Design the sounding dome of a counter bell, mouth down and free to ring everywhere except at its crown. Take the seat under the crown as datum: it is 10 mm across, with an M6 stud 7.5 mm high whose first 1.2 mm has no full thread. A nut with a flat foot 11.4 mm across clamps from above and needs at least 4 mm of thread. The clapper pivots 13.2 mm below the seat and 2.5 mm off the axis, toward the side it strikes. It is 35 mm long with a 14.2 mm bob. It is driven to 60° from vertical, where it must clear the dome by at least 1 mm, and coasts on to strike near the lip before 70°. A stray hand may press 10 N down on the rim. The dome must stay within 79 mm across, keep a golden polish for decades, and be made 3,000 times a year.

The clapper's reach sets the size. With the dome 71 mm across and its lip 25.2 mm below the seat, the bob is about 2.5 mm clear at 60° and meets the inside of the lip at about 66°.

It is brass CC754S, gravity die cast and then turned inside and out. Turning holds the wall at an even 1.8 mm, which favours a clean note. That thickness also covers the stud's 1.2 mm run-out, so the nut always bears on the dome, and leaves about 5 mm of thread above it.

The crown is flat on both faces out to 12 mm across, so seat and nut clamp squarely. The 6.2 mm hole slips over the stud. With 10 N on the rim, the crown bends at the seat's edge to roughly 40 MPa.

The lip's edges are rounded to 0.5 mm, for the hands that polish it and for the bob that strikes it.

The model, in FreeCAD:

```python
"""Gong, mouth down. Z = 0 is the plane of the lip; the seat under the crown is at Z = 25.2."""

import math

import FreeCAD as App
import Part
from FreeCAD import Vector

GONG_R = 35.5
GONG_H = 27
LIP_R = 0.5
GONG_WALL, CROWN_R, CROWN_HOLE = 1.8, 6, 6.2


def tangent_arcs(points, tangent):
    """Arcs from point to point, the first leaving along the unit vector tangent."""
    arcs = []
    for start, end in zip(points, points[1:]):
        chord = end - start
        length = chord.Length
        chord.normalize()
        bisector = tangent + chord
        middle = start + bisector * (length / bisector.dot(bisector))
        arcs.append(Part.Arc(start, middle, end).toShape())
        tangent = chord * (2 * tangent.dot(chord)) - tangent
    return arcs


outside = [
    Vector(CROWN_R, 0, GONG_H),
    Vector(16.5, 0, 25.5),
    Vector(29, 0, 16.9),
    Vector(GONG_R, 0, LIP_R),
]

inside = [
    Vector(CROWN_R, 0, GONG_H - GONG_WALL),
    Vector(16, 0, 23.8),
    Vector(27.6, 0, 15.8),
    Vector(GONG_R - GONG_WALL, 0, LIP_R),
]

hole_top = Vector(CROWN_HOLE / 2, 0, GONG_H)
hole_bottom = Vector(CROWN_HOLE / 2, 0, GONG_H - GONG_WALL)

# The lip is rounded on both sides, with a narrow flat between
lip_out = Vector(GONG_R - LIP_R, 0, 0)
lip_in = Vector(GONG_R - GONG_WALL + LIP_R, 0, 0)
d = LIP_R * math.sqrt(0.5)
lip_out_mid = lip_out + Vector(d, 0, LIP_R - d)
lip_in_mid = lip_in + Vector(-d, 0, LIP_R - d)

edges = [Part.LineSegment(hole_top, outside[0]).toShape()]
edges += tangent_arcs(outside, Vector(1, 0, 0))
edges += [
    Part.Arc(outside[-1], lip_out_mid, lip_out).toShape(),
    Part.LineSegment(lip_out, lip_in).toShape(),
    Part.Arc(lip_in, lip_in_mid, inside[-1]).toShape(),
]
edges += reversed(tangent_arcs(inside, Vector(1, 0, 0)))
edges += [
    Part.LineSegment(inside[0], hole_bottom).toShape(),
    Part.LineSegment(hole_bottom, hole_top).toShape(),
]

profile = Part.Face(Part.Wire(edges))
gong = profile.revolve(Vector(0, 0, 0), Vector(0, 0, 1), 360)

result = gong
Part.show(result)
```
